- Foot of a small quadcopter: it sits on the lower end of a motor, backs its end cap and turns its leads upward.
- Datum: floor on the motor's axis; z up, x toward the middle of the craft.
- Motor: steel can 7 mm across, up to 0.05 mm under size, standing upright with its underside at z 3.8. The lowest 0.6 mm is a plastic end cap 6.8 mm across.
- Two 0.7 mm leads, 0.8 mm apart, leave the cap 1.6 mm from the axis, toward +x. They bend through a half circle and rise 5.8 mm from the axis on the same side.
- A hard landing puts 10 N upward on one foot.
- The can warms by 55 K. The foot must hold on in flight, yet come off for a motor change.
- 1,000 a year.

The cup has to grip a can that varies and warms, so the grip must be elastic. The bore is 7.3 mm, with two ribs drilled to 6.8 mm. The 1.2 mm wall goes oval as the can is pressed in. After a small can, an oversize hole of 0.09 mm and the warming, 0.03 mm of grip is left. The ribs end level with the top of the plastic cap and hold only steel.

A ledge at z 3.8 takes the landing: 10 N on about 12 mm² is 0.8 MPa. Inside it, a 5.4 mm well down to a 1 mm floor gives the leads room to turn. They rise in a lug with a 1.8 mm slot, whose end wall keeps the cup a closed loop.

ABS stands the heat. The cup prints on its foot, open end up, and its lower edge is tapered and rounded for landing.

The part in FreeCAD (millimetres):

```python
"""Motor cup. Foot and lower motor socket. The lug, which guides the leads up, points to +x."""

import math

import FreeCAD as App
import Part
from FreeCAD import Vector

WALL = 1.2  # two beads of the 0.6 mm nozzle
LEAD_IN = 0.4
TOP = 25  # upper face of the frame, in which the motor's top stands under a lip of LIP_H
LIP_H = 1.2
MOTOR_L = 20
MOTOR_Z = TOP - LIP_H - MOTOR_L
SOCKET_D, GRIP_D, RIB_W, RIB_L = 7.3, 6.8, 2.4, 2.6
RING_D = SOCKET_D + 2 * WALL
CUP_H, CUP_FLOOR, CUP_FOOT, CUP_ROUND = 7.4, 1, 1.2, 2.5
CUP_WELL_D = 5.4  # room for the leads inside the ledge that backs the end cap
LUG_SLOT, LUG_REACH, LUG_Z, LUG_KNEE = 1.8, 7.4, 2.4, 4.2  # the lug's floor rises from the knee to LUG_Z


def side_face(points, y=0):
    """A face through (x, z) points, upright at y."""
    corners = [Vector(x, y, z) for x, z in points]
    return Part.Face(Part.makePolygon(corners + corners[:1]))


def motor_bore(depth):
    """The cup's hollow, up from its mouth at the origin. Its ribs lie toward +y and -y."""
    bore = Part.makeCylinder(SOCKET_D / 2, depth)
    bore = bore.cut(Part.makeBox(RIB_W, RING_D, depth, Vector(-RIB_W / 2, -RING_D / 2, 0)))
    grip = side_face([(0, 0), (GRIP_D / 2 + LEAD_IN, 0), (GRIP_D / 2, LEAD_IN), (GRIP_D / 2, RIB_L), (SOCKET_D / 2, RIB_L + LEAD_IN), (SOCKET_D / 2, depth), (0, depth)])
    return bore.fuse(grip.revolve(Vector(0, 0, 0), Vector(0, 0, 1), 360)).removeSplitter()


# The foot's 45 degree slope runs into the wall through an arc of CUP_ROUND
tangent = CUP_ROUND * math.tan(math.radians(22.5))
arc_low = Vector(RING_D / 2 - tangent * math.sqrt(0.5), 0, CUP_FOOT - tangent * math.sqrt(0.5))
arc_high = Vector(RING_D / 2, 0, CUP_FOOT + tangent)
arc_mid = Vector(
    RING_D / 2 - CUP_ROUND + CUP_ROUND * math.cos(math.radians(22.5)),
    0,
    CUP_FOOT + tangent - CUP_ROUND * math.sin(math.radians(22.5)),
)
outline = Part.makePolygon([arc_high, Vector(RING_D / 2, 0, CUP_H), Vector(0, 0, CUP_H), Vector(0, 0, 0), Vector(RING_D / 2 - CUP_FOOT, 0, 0), arc_low])
side = Part.Face(Part.Wire(outline.Edges + [Part.Arc(arc_low, arc_mid, arc_high).toShape()]))
cup = side.revolve(Vector(0, 0, 0), Vector(0, 0, 1), 360)

lug_w = LUG_SLOT + 2 * WALL
lug = side_face([(0, 0), (LUG_KNEE, 0), (LUG_REACH, LUG_Z), (LUG_REACH, CUP_H), (0, CUP_H)], -lug_w / 2).extrude(Vector(0, lug_w, 0))
lug_corners = [e for e in lug.Edges if e.BoundBox.XMin > LUG_REACH - 0.01 and abs(e.CenterOfMass.y) > lug_w / 2 - 0.01]
lug = lug.makeFillet(WALL, lug_corners)
cup = cup.fuse(lug).removeSplitter()

# The ribs end above the motor's end cap, and grip only the steel
bore = motor_bore(CUP_H - MOTOR_Z).rotated(Vector(0, 0, 0), Vector(1, 0, 0), 180).translated(Vector(0, 0, CUP_H))
cup = cup.cut(bore)
cup = cup.cut(Part.makeCylinder(CUP_WELL_D / 2, CUP_H - CUP_FLOOR, Vector(0, 0, CUP_FLOOR)))

slot = side_face([(0, CUP_FLOOR), (LUG_KNEE, CUP_FLOOR), (LUG_REACH - WALL, LUG_Z), (LUG_REACH - WALL, CUP_H), (0, CUP_H)], -LUG_SLOT / 2)
cup = cup.cut(slot.extrude(Vector(0, LUG_SLOT, 0)))

result = cup.removeSplitter()
Part.show(result)
```
